A shear's blade arm must stay up when raised and move with light hand force, so a weight on its tail balances it. Datum: the arm's pivot; u runs along the arm toward the blade, v up, mm.
- Moment needed about the pivot: 22 kg·m.
- Tail: a flat bar 26 thick, v 128 to 184, ending at u −464. It has two threads M12 through its thickness at u −370 and −430, v 156.
- Frame and pivot housing reach out to 142 from the pivot on the tail's side; the arm swings from 0.5 to 26 degrees up.
- The weight is fitted with the arm raised 26 degrees, by a hoist, and should hang at that angle.
- It must not work loose when the arm lands on its buffers.
- Painted, indoors; 300 a year.

Grey iron is the cheapest dense material that can be cast round a slot. The block is a wedge, 156 high at the tail's side and 338 at the far end, 174 long and 184 thick. The wedge puts more iron far out, so about 52 kg with its centre at u −429 gives the 22 kg·m.

A cored slot, 32 x 62, takes the tail with room for casting tolerance. Two long countersunk M12 screws from the rear draw the tail hard against the slot's rear wall, so no face needs milling; the casting is only fettled, then drilled and tapped in a jig. Thread locker keeps the screws tight when the arm lands on its buffers.

Two cored holes, 34 across and 120 deep, enter from the far end and break up the thickest iron, which would otherwise shrink and turn porous. Two M12 threads in the rear face lie plumb with the centre of mass at 26 degrees. A C-hook on them holds the weight at the angle in which it goes on.

The model, in CadQuery:

```python
"""Counterweight. Origin: the middle of the face that the tail enters."""

from math import cos, radians, sin, tan
import cadquery as cq

DRAFT, POCKET_DRAFT, BLEND = 1, 1.5, 4  # degrees outside and in pockets, and the radius round the front and rear faces
IRON_TAP_DEEP = 26  # blind threads for a lifting hook
HEAD_SINK = 0.3
ARM_RAISED = 26
ARM_T, ARM_SKIN = 28, 2  # the arm's thickness where the blade lies, and how much deeper the tail's front lies
TAIL_END, TAIL_TOP, TAIL_LOW = -464, 184, 128
TAIL_V = (TAIL_TOP + TAIL_LOW) / 2
WEIGHT_U, WEIGHT_V, WEIGHT_L, WEIGHT_T = -331, 153, 174, 184
WEIGHT_NARROW, WEIGHT_WIDE = 156, 338
WEIGHT_PLAY, WEIGHT_PARTING, WEIGHT_SCREWS = 3, -20, (-370, -430)
WEIGHT_CORE_D, WEIGHT_CORE_L, WEIGHT_CORE_V = 34, 120, 68  # two cored holes in its far end break up the thickest iron
WEIGHT_CENTRE, WEIGHT_HOISTS = -98, (-60, 60)  # two threads plumb with its centre of mass take a C-hook, on which it hangs as fitted
PITCH = {3: 0.5, 5: 0.8, 6: 1, 8: 1.25, 10: 1.5, 12: 1.75, 16: 2, 20: 2.5}
CLEARANCE = {3: 3.4, 5: 5.5, 6: 6.6, 8: 9, 10: 11, 12: 13.5, 16: 17.5}


def sink_radius(d):
    """At the mouth of a countersink for an ISO 10642 head, which lies HEAD_SINK under the face."""
    return 1.12 * d + HEAD_SINK


def lean(height, angle=DRAFT):
    """How far a drafted wall falls back over this height."""
    return height * tan(radians(angle))


def turned(u, v, angle):
    return u * cos(radians(angle)) - v * sin(radians(angle)), u * sin(radians(angle)) + v * cos(radians(angle))


HOIST_POINTS = [(WEIGHT_CENTRE + u, v) for u, v in (turned(0, z, -ARM_RAISED) for z in WEIGHT_HOISTS)]  # x and z on the counterweight


def weight_slot():
    """The cored room for the tail, which is drawn against its rear wall."""
    length, floor, roof = WEIGHT_U - TAIL_END + 4, TAIL_LOW - WEIGHT_V - WEIGHT_PLAY, TAIL_TOP - WEIGHT_V + WEIGHT_PLAY
    front, rear = ARM_SKIN - ARM_T / 2 - 2 * WEIGHT_PLAY, ARM_T / 2
    slot = (
        cq.Workplane("XY", origin=(-length, front, floor))
        .box(length + 10, rear - front, roof - floor, centered=False)
        .edges()
        .fillet(WEIGHT_PLAY)
    )
    groove = cq.Workplane("YZ", origin=(10, 0, floor - 1)).circle(5).extrude(-length)  # a cored groove under the tail
    return slot.union(groove)


def weight_cores():
    length = WEIGHT_CORE_L + 10
    return (
        cq.Workplane("YZ", origin=(-WEIGHT_L - 10, 0, 0))
        .pushPoints([(0, -WEIGHT_CORE_V), (0, WEIGHT_CORE_V)])
        .circle(WEIGHT_CORE_D / 2 + lean(length, POCKET_DRAFT))
        .extrude(length, taper=POCKET_DRAFT)
        .faces(">X")
        .edges()
        .fillet(2 * BLEND)
    )


def counterweight_casting():
    profile = (
        cq.Sketch()
        .polygon([
            (0, -WEIGHT_NARROW / 2),
            (0, WEIGHT_NARROW / 2),
            (-WEIGHT_L, WEIGHT_WIDE / 2),
            (-WEIGHT_L, -WEIGHT_WIDE / 2),
            (0, -WEIGHT_NARROW / 2),
        ])
        .vertices(">X")
        .fillet(9)
        .reset()
        .vertices("<X")
        .fillet(7)
        .reset()
    )
    parting = cq.Workplane("XZ", origin=(0, WEIGHT_PARTING, 0)).placeSketch(profile)
    front = parting.extrude(WEIGHT_PARTING + WEIGHT_T / 2, taper=DRAFT).faces("<Y").edges().fillet(BLEND)
    rear = parting.extrude(WEIGHT_PARTING - WEIGHT_T / 2, taper=DRAFT).faces(">Y").edges().fillet(BLEND)
    return front.union(rear).cut(weight_slot()).cut(weight_cores())


rear_face = cq.Workplane("ZX", origin=(0, WEIGHT_T / 2, 0))

result = (
    counterweight_casting()
    .copyWorkplane(rear_face)
    .pushPoints([(TAIL_V - WEIGHT_V, u - WEIGHT_U) for u in WEIGHT_SCREWS])
    .cskHole(CLEARANCE[12], 2 * sink_radius(12), 90, depth=WEIGHT_T / 2)
    # Blind threads, with the core drilled two pitches deeper.
    .copyWorkplane(rear_face)
    .pushPoints([(z, x) for x, z in HOIST_POINTS])
    .cboreHole(round(12 - PITCH[12], 1), 12, IRON_TAP_DEEP, depth=IRON_TAP_DEEP + 2 * PITCH[12])
)
```
